One hinge pin per tail panel, two panels per aircraft, 60 pins a year. The control surface is in two halves and swings on bronze bushes with a 3.03 mm bore, some in the panel and some in the surface, at both ends and in the middle.

Distances are from the panel's middle. On the upper side the pin enters a blind hole that starts at 255.3 and bottoms at 265.8. On the lower side its way is open, at 45° to the top of a metal boom, whose face crosses the pin's axis at 307. From 296 on, that way lies in a pocket of the tail's foot, which is open from below once the tail is off. The boom is there only while the tail is fitted, and I'd like it to be what keeps the pin in, with no clip. The servo can load the hinge with 45 N. Salt air and dust; the pin must still slide out after a season.

Salt air and a pin that must still draw out rule out plain steel. I take 3 mm round bar in stainless 304, which runs well in bronze and fits the bushes with 0.03 mm of play. Across the narrow gap between two bushes the load is nearly pure shear: 45 N over 7.1 mm² is 6 MPa, so strength isn't the question.

Length is. The pin runs from 265 mm on the upper side to 305 mm on the lower, 570 mm in all. At the top that leaves 0.8 mm before the blind hole's bottom. At the foot the boom's face is sloped, so the pin's edge touches it after about 0.6 mm. The pin can float by 1.4 mm and no more, which keeps it in every bush.

So it needs no head, groove or clip: a plain length sawn from bar and deburred at both ends, as a burr wouldn't pass the bushes. It slides out once the tail is lifted off; if salt and dust hold it, pliers can grip the last 9 mm, which lie bare in the pocket.

The model, in CadQuery:

```python
"""Ruddervator pin, along x about its own middle, which lies 20 mm from the panel's middle toward the boom."""

import cadquery as cq

HINGE_D = 3
PANEL_MID, PANEL_HALF = 300, 255  # along the panel from the boom
HINGE_SEAT = 10
TAIL_PIN_END = PANEL_MID + 5
TAIL_PIN = -PANEL_HALF - HINGE_SEAT, TAIL_PIN_END  # it draws out when the tail is off the booms
d = HINGE_D
length = TAIL_PIN[1] - TAIL_PIN[0]

result = cq.Workplane("YZ").circle(d / 2).extrude(length / 2, both=True)
```
